A person in a pressure suit, about 500 mm wide at the hips, must stay put on this seat while the rover crosses rough ground. You design the pan they sit on.

It lies on a flat seat frame; take the frame's top as datum, midway between its front screws. M8 screws come at 0 and 300 mm back, 140 mm to either side. The frame is 370 mm wide and starts 40 mm ahead of the front screws. Between its two side strips it is open for 194 mm, from the front screws to 340 mm back. Its backrest starts to curve up 370 mm back. To the sides there are 437 mm to the cab's centre frame and 370 mm to its wall.

The rider weighs 295 N on the Moon; allow 900 N for jolts. Suits must slide in from the side without snagging. We make four a year, so no press tools.

Raised sides hold the hips, and two bends make them. I use 4 mm 5052 sheet, laser cut and bent with radii of 60 mm outside and 56 mm inside that have no corner to catch a suit.

The floor is flat for 436 mm between its bends. The sides lean outward to about 605 mm, so a 500 mm suit settles in between them. They rise from 105 mm at the front to 150 mm at the back. The lower front makes it easier to slide in, and the upper corners are rounded. The laser leaves the sheet's edges square and sharp, and a suit that slides over them can snag or tear. So both edges of the sheet have a 1.5 mm radius, all the way round. A hand router cuts it on the flat blank, before the bends are made.

The pan is 530 mm long and ends 355 mm behind the front screws, 15 mm before the backrest's curve.

Over the frame's opening, 900 N spread across 194 mm bends a 340 mm length to 24 MPa. The worst comes when a rider slides in and puts all 900 N along a side's upper edge, 117 mm outside the frame: the 395 mm of floor that rest on the frame then see 100 MPa. The sheet must be in temper H32, which yields at about 190 MPa. Four 9 mm holes let the M8 screws clamp pan and frame together.

The model, in build123d:

```python
"""Seat pan. x runs back and z up, both in the vehicle's coordinates, and y across from the seat's middle: the brief's datum lies at (130, 0, 883)."""

import math
from build123d import *

CLEAR = {3: 3.4, 4: 4.5, 5: 5.5, 6: 6.6, 8: 9, 10: 11}
DECK_Z = 850
SEAT_RAIL = (400, 30, 25)
SEAT_SCREWS = [(x, y) for x in (130, 430) for y in (-140, 140)]
SEAT_Z = DECK_Z + SEAT_RAIL[2]
SEAT_FRAME_T = 8
SEAT_T = 4
SEAT_EDGE = 1.5  # radius on both edges of the sheet, so that no suit snags or tears


def path(points, radii, closed=False):
    """A line through the points, each corner rounded by its radius."""
    points, edges, corners = [Vector(p) for p in points], [], []
    for k, (p, r) in enumerate(zip(points, radii)):
        if not r:
            corners.append((p, None, p))
            continue
        a, b = (points[k - 1] - p).normalized(), (points[(k + 1) % len(points)] - p).normalized()
        half = math.acos(a.dot(b)) / 2
        corners.append((p + a * (r / math.tan(half)), p + (a + b).normalized() * (r / math.sin(half) - r), p + b * (r / math.tan(half))))
    for k, (start, middle, end) in enumerate(corners):
        if middle is not None:
            edges.append(Edge.make_three_point_arc(start, middle, end))
        if closed or k + 1 < len(corners):
            edges.append(Edge.make_line(end, corners[(k + 1) % len(corners)][0]))
    return Wire(edges)


def line(corners, closed=False):
    """A flat line through corners (x, y) or (x, y, radius)."""
    return path([c[:2] for c in corners], [c[2] if len(c) > 2 else 0 for c in corners], closed)


def outline(corners):
    return Face(line(corners, closed=True))


def disc(d, bore=0):
    return Face(Wire.make_circle(d / 2), [Wire.make_circle(bore / 2)] if bore else [])


def prism(face, plane, start=-3000, end=3000):
    return Solid.extrude(plane.offset(start) * face, plane.z_dir * (end - start))


def pad(faces, start, end, plane=Plane.XY, mode=Mode.ADD):
    """Extrudes sketch faces between two heights above a plane."""
    faces = faces if isinstance(faces, list) else [faces]
    extrude([plane.offset(start) * f for f in faces], amount=end - start, dir=plane.z_dir, mode=mode)


def pocket(faces, start, end, plane=Plane.XY):
    pad(faces, start, end, plane, Mode.SUBTRACT)


def holes(places, d, start, end, plane=Plane.XY):
    pocket([Pos(*p) * disc(d) for p in places], start, end, plane)


def fold(section, t, plane, start, end, keep=None, less=()):
    """Bent sheet: the section drawn out along the plane's normal, trimmed, and thickened to the section's left."""
    wire = plane.offset(start) * line(section)
    surface = Shell.extrude(wire, plane.z_dir * (end - start))
    probe = wire.position_at(0.001) + plane.z_dir
    side = min(surface.faces(), key=lambda f: f.distance_to(probe)).normal_at(probe).dot(plane.z_dir.cross(wire.tangent_at(0.001)))
    if keep is not None:
        surface = Shell((surface & keep).faces())
    for tool in less:
        surface = Shell((surface - tool).faces())
    add(Solid.thicken(surface, math.copysign(t, side)))


SIDE = Plane.XZ  # sketches in x and z; its heights run along -y
ACROSS = Plane.YZ  # sketches in y and z; its heights run along x

z = SEAT_Z + SEAT_FRAME_T
with BuildPart() as pan:
    fold([(-305, z + 160), (-265, z, 60), (265, z, 60), (305, z + 160)], SEAT_T, ACROSS, -100, 600,
         prism(outline([(-45, z - 5), (485, z - 5), (485, z + 150, 25), (130, z + 135, 60), (-45, z + 105, 35)]), SIDE))
    fillet([e for e in pan.edges() if SEAT_T + 1 < e.length < 500], SEAT_EDGE)  # the whole rim, without the 4 mm lines across it and the 530 mm lines of the bends
    holes(SEAT_SCREWS, CLEAR[8], z, z + 20)

result = pan.part
```
